- Lower side of a sliding cage that two friction clamps grip from inside and move by 30 N. Yearly need: 100.
- Datum: output end x 0, centreline y 0, inner face z 0.
- End blocks lie against the inner face, from x 0 to 4.4 and 44.5 to 49.5. Each takes two M2 countersunk screws, heads 4.48 mm, at y ±2.8, 2.6 mm from the cage's end.
- Carbide buttons press at y -0.95, on tracks 1.5 wide from x 5.4 to 19.2 and x 29.6 to 43.4. They press with 42 to 73 N and need a gap even within 2 µm; the rail should bow no more than 10 µm at 42 N.
- Dry plastic guides run along both outer edges, 11.04 mm apart, and reach in to y ±4.95 over the outer face, 2.02 mm from the inner one.
- A fixed floor lies 2.3 mm from the inner face.
- An M1.6 stop screw, 2 mm long, sits at x 9.8, y 3.

This strip is track, spring and guide face at once. I laser-cut it from stainless 420, drill it, harden it and grind it, then lap the inner face to keep the gap even within 2 µm.

Thickness follows from the bow. The rail is free over 40.1 mm, and a clamp's pair of buttons is centred at most 13 mm from a block. With the ends held, 42 N there bows 11 x 2 mm of steel by about 6.5 µm. At 1.7 mm it would bow 10.5 µm, and 2 mm still leaves 0.02 mm to the guides' lips and 0.3 mm above the floor.

The width of 11 mm gives 0.02 mm of play to each guide. The guides pass over the screw heads, so the countersinks are 4.6 mm wide and sink the heads just under the face. The stop's thread uses the full 2 mm and lies clear of the track. The four upright corners are chamfered 0.3 mm to lead the rail into its guides.

The model, in CadQuery:

```python
"""Lower rail, drawn upside down: it lies on its inner face at z 0, and its outer face is at z 2."""

import cadquery as cq

M1_6 = (1.6, 0.35)
M2_CLEAR = 2.2
LEAD_IN = 0.3
RAIL_L, RAIL_W, RAIL_T = 49.5, 11, 2
RAIL_SCREW_END, RAIL_SCREW_Y = 2.6, 2.8
RAIL_SINK_D = 4.6
STOP_X, STOP_Y = 9.8, -3  # from the output face; y is that of the upright cage, so 3 on the rail as drawn. The screw's head runs in a slot of the fixed floor
SIDES = (-1, 1)
RAIL_SCREW_SPOTS = [(x, side * RAIL_SCREW_Y) for x in (RAIL_SCREW_END, RAIL_L - RAIL_SCREW_END) for side in SIDES]
spots = [(STOP_X, -STOP_Y)]
d = M1_6[0]

result = (
    cq.Workplane("XY")
    .box(RAIL_L, RAIL_W, RAIL_T, centered=(False, True, False))
    .edges("|Z")
    .chamfer(LEAD_IN)
    .faces(">Z")
    .workplane(origin=(0, 0, RAIL_T))
    .pushPoints(RAIL_SCREW_SPOTS)
    .cskHole(M2_CLEAR, RAIL_SINK_D, 90)
    .pushPoints(spots)
    .hole(d)
)
```
